A 2 inch loudspeaker sits in each hand of a guide robot, behind a 108 mm round opening in the side panel. The grille closes that opening against fingers and pens and lets speech through. It lies on the panel's flat outer face, inside a trim ring with a bore of 121.4 mm and a thickness of 3 mm, and should finish flush with that ring. Travellers will touch it and lean a hand on it. The robot works indoors, and 200 grilles are needed a year.

Flat and full of round holes, this is a part for the CNC router, which drills the holes and mills the edge in one clamping. It must not go to the laser: ABS melts and chars there, and gives off poisonous fumes, hydrogen cyanide among them. White ABS sheet of 3 mm matches the ring's thickness, so the faces are flush, and needs no paint that could clog the holes.

The disc is 121 mm across. That leaves 0.2 mm to the ring all round and a 6.5 mm wide rim on the panel for bonding.

There are 127 holes of 3.2 mm: one in the middle and six rings at 7.5 mm steps. A finger cannot enter, and webs of at least 4.3 mm keep the sheet stiff under a leaning hand. The holes open about 1,020 mm² in total. The outermost ring ends 46.6 mm from the centre, inside the panel's 54 mm, so no hole is blocked by the panel.

CAD program (FreeCAD, mm):

```python
"""Speaker grille."""

import math

import FreeCAD as App
import Part
from FreeCAD import Vector

GRILLE_D = 121
RING_T = 3
GRILLE_PITCH = 7.5


def sin(degrees):
    return math.sin(math.radians(degrees))


def cos(degrees):
    return math.cos(math.radians(degrees))


def rod(d, z0, z1, place=(0, 0)):
    x, y = place
    return Part.makeCylinder(d / 2, z1 - z0, Vector(x, y, z0))


def circle_of(d, count, first=0):
    return [(d / 2 * cos(first + 360 * k / count), d / 2 * sin(first + 360 * k / count)) for k in range(count)]


def make_speaker_grille():
    grille = rod(GRILLE_D, 0, RING_T)
    holes = [(0, 0)] + [hole for k in range(1, 7) for hole in circle_of(2 * GRILLE_PITCH * k, 6 * k)]
    return grille.cut([rod(3.2, -1, RING_T + 1, hole) for hole in holes])


result = make_speaker_grille()
Part.show(result)
```
